Above the pivot of a prize crane's hook, a ring on the head's steel neck limits how far the hook swings either way. The neck is 19.9 mm in diameter and 23 mm long and rises from a shoulder 12 mm above the pivot; on one side a 6 mm counterweight pin, whose upper side runs 6.5 mm above the pivot when level, must stop once its free end has risen about 18°, and on the other the opened hook's bar must stop where it reaches the shoulder's height 16 mm from the axis. The ring takes upward knocks of some 15 N, adds wanted weight to a light head, is in full view, and is made 300 times a year.

Both stops meet the ring's lower edge, which stands on the shoulder, so the outside diameter does the work. At 32 mm, less a small chamfer, that edge lies 15.7 mm from the axis. With the pin risen 18°, the edge is 12 cos 18° − 15.7 sin 18° = 6.6 mm from the pivot's line, which is where the pin's upper side runs. The same edge catches the bar at 16 mm on the other side. Being round, the ring needs no aligning.

The height is free up to the neck's 23 mm. I make it 16 mm in steel, which gives π/4 × (32² − 20²) × 16 mm³, about 60 g, low in the head where it helps it hang straight.

It is turned from free-cutting steel with a 20 mm bore and chromed. One M3 set screw at mid-height goes through the 6 mm wall and holds it down against the knocks.

The model, in FreeCAD:

```python
"""Collar."""

import FreeCAD as App
import Part
from FreeCAD import Vector

M3 = 3
LEAD = 0.3  # lead-in of a bore
NECK_D = 20
COLLAR_D = 32
COLLAR_H = 16


def spun(profile):
    """The half section (radius, z) of a turned piece."""
    points = [Vector(r, 0, z) for r, z in profile]
    return Part.Face(Part.makePolygon(points + points[:1]))


def tube(outer, bore, length, edge=0.2):
    """Half section of a bush with broken outer edges and lead-in chamfers on its bore."""
    return [
        (bore / 2 + LEAD, 0),
        (outer / 2 - edge, 0),
        (outer / 2, edge),
        (outer / 2, length - edge),
        (outer / 2 - edge, length),
        (bore / 2 + LEAD, length),
        (bore / 2, length - LEAD),
        (bore / 2, LEAD),
    ]


COLLAR = tube(COLLAR_D, NECK_D, COLLAR_H, 0.3)

part = spun(COLLAR).revolve(Vector(0, 0, 0), Vector(0, 0, 1), 360)
screw_hole = Part.makeCylinder(M3 / 2, COLLAR_D, Vector(0, 0, COLLAR_H / 2), Vector(1, 0, 0))
part = part.cut(screw_hole)  # for the set screw, through one wall only

result = part
Part.show(result)
```
